- Sits in each end of a steel outlet tube on a wire drum, so 1,200 are needed a year.
- The tube has a 20 mm bore. Its end faces are 26 mm across at the top and 30 mm at the bottom.
- A plastic conduit, 11 mm across, runs through the whole outlet. The 1.2 mm welding wire in it is live and must never touch the tube.
- At the lower end, the conduit stops inside the bush, and the wire comes in from the drum, leaning up to 40° and circling as it uncoils.
- At the upper end, the conduit leaves in a free curve.
- The bush has to stay in place without screws or glue. Dry, indoors.

Live wire must be kept off steel, and it rubs as it comes in. Acetal insulates, slides well and turns cleanly from rod.

A spigot 16 mm long and 20.09 mm across presses into the 20 mm bore and holds by its 0.09 mm of grip. Above it a head of 26 mm rests on the tube's end and stands out 30 mm. At the lower end, this takes the wire in well before it comes near metal.

The bore is 11.1 mm. Pressing the spigot in closes its bore by about as much as the grip, which leaves 11 mm there, to fit the conduit. A bore of 11 mm would close to 10.9 mm, and the conduit would bind. Over the last 12 mm of the head it opens in two steps, to 14 and then 22 mm. At the bottom the conduit ends where this flare begins, and the circling wire comes in over the slope. This stands 39° from the axis at the mouth and 12° further in, so a wire that leans 40° bears on the edges at 22 and 14 mm, and would cut grooves in them if they were sharp. The edge at 22 mm therefore has a radius of 3 mm, about the most that the head's end face has room for, and the one at 14 mm a radius of 10 mm. The wire also turns into the conduit's end, so the conduit's designer is asked for a radius of 1 mm on its inner edge there. At the top the same flare gives the conduit room to start its curve. One shape therefore serves both ends.

The model leaves out the conduit.

The model, in build123d:

```python
"""Outlet bush."""

import math
from typing import NamedTuple
from build123d import *

PZ = (0, 0, 1)
ORIGIN = (0, 0, 0)
PITCH = {3: 0.5, 4: 0.7, 5: 0.8, 6: 1, 8: 1.25, 10: 1.5, 12: 1.75, 16: 2, 20: 2.5}
DRILL_POINT = 140
LEAD_IN = 0.5
PRESS = 0.03


def half_section(profile):
    """The face to revolve about z, through points (diameter, z)."""
    points = [(d / 2, 0, z) for k, (d, z) in enumerate(profile) if (d, z) != profile[k - 1]]
    return Face(Wire.make_polygon(points))


def spun(profile, at=ORIGIN, way=PZ):
    return Plane(at, z_dir=way).location * Solid.revolve(half_section(profile), 360, Axis.Z)


class Holes(NamedTuple):
    """Drilled, reamed or tapped holes; sink is a counterbore (d, depth), or with depth 0 a 90 degree countersink."""
    name: str
    way: tuple
    points: list
    d: float
    depth: float
    kind: str = "drill"
    sink: tuple = ()
    over: float = 0  # metal that may stand above the mouth
    fine: float = 0  # the pitch of a fine thread
    point: float = DRILL_POINT
    past: float = 1  # how far the drill goes past a reamer

    @property
    def pitch(self):
        return self.fine or PITCH[self.d]

    @property
    def drill(self):
        """Diameter and full depth of the drilled hole."""
        if self.kind == "tap":
            return self.d - self.pitch, self.depth + 2 * self.pitch
        return (self.d - 0.2, self.depth + self.past) if self.kind == "ream" else (self.d, self.depth)

    def cutters(self):
        d, depth = self.drill
        mouth = [(self.d, self.over)]
        if self.sink:
            wide, deep = self.sink
            mouth = [(wide, self.over), (wide, -deep), (self.d, -(deep or (wide - self.d) / 2))]
        tip = depth + d / 2 / math.tan(math.radians(self.point / 2))
        return [spun([(0, self.over), *mouth, (self.d, -self.depth), (d, -self.depth), (d, -depth), (0, -tip)], p, self.way) for p in self.points]


class Turned(NamedTuple):
    """Outside and bore of a turned piece, as (diameter, z) from its lower to its upper end."""
    outside: list
    bore: list = []

    def section(self):
        return half_section(self.outside + (self.bore or [(0, self.outside[0][1]), (0, self.outside[-1][1])])[::-1])


def steps(z, *lands, lead=LEAD_IN, bore=False):
    """Lands (diameter, up to z) from z on, with a lead-in chamfer on each open corner."""
    s, points = -1 if bore else 1, []
    for k, (d, end) in enumerate(lands):
        for level, other, inward in ((z, k - 1, 1), (end, k + 1, -1)):
            open_corner = not 0 <= other < len(lands) or s * (d - lands[other][0]) > 2.5 * lead
            points += [(d - 2 * s * lead, level), (d, level + inward * lead)][::inward] if open_corner else [(d, level)]
        z = end
    return points


def machine(*features, at=Location()):
    """Cuts the features from the part that is being built."""
    for batch in ([f for f in features if not isinstance(f, Holes)], [f for f in features if isinstance(f, Holes)]):
        if batch:
            add([at * cutter for feature in batch for cutter in feature.cutters()], mode=Mode.SUBTRACT, clean=False)


def turned(shape, *features, groove=None):
    with BuildPart() as part:
        revolve(shape.section(), Axis.Z)
        if groove:
            root, z0, z1 = groove
            revolve(half_section([(root, z0), (root + 3, z0), (root + 3, z1), (root, z1)]), Axis.Z, mode=Mode.SUBTRACT)
        machine(*features)
    return part.part


OUTLET_BORE = 20
CONDUIT_D, OUTLET_BUSH_HEAD, OUTLET_BUSH_SPIGOT = 11, 30, 16
OUTLET_BUSH_BORE = CONDUIT_D + 0.1  # pressing the spigot in closes it to the conduit's size
OUTLET_BUSH = Turned(
    steps(-OUTLET_BUSH_SPIGOT, (OUTLET_BORE + 3 * PRESS, 0), (26, OUTLET_BUSH_HEAD)),
    [(OUTLET_BUSH_BORE + 1, -OUTLET_BUSH_SPIGOT), (OUTLET_BUSH_BORE, LEAD_IN - OUTLET_BUSH_SPIGOT), (OUTLET_BUSH_BORE, OUTLET_BUSH_HEAD - 12), (CONDUIT_D + 3, OUTLET_BUSH_HEAD - 5), (2 * CONDUIT_D, OUTLET_BUSH_HEAD)],
)

WIRE_EDGES = [(CONDUIT_D + 3, 10), (2 * CONDUIT_D, 3)]  # diameter and radius of the edges that the wire bears on


def make_outlet_bush():
    with BuildPart() as bush:
        add(turned(OUTLET_BUSH))
        for d, r in WIRE_EDGES:
            fillet([e for e in bush.edges().filter_by(GeomType.CIRCLE) if abs(e.radius - d / 2) < 0.01], r)
    return bush.part


result = make_outlet_bush()
```
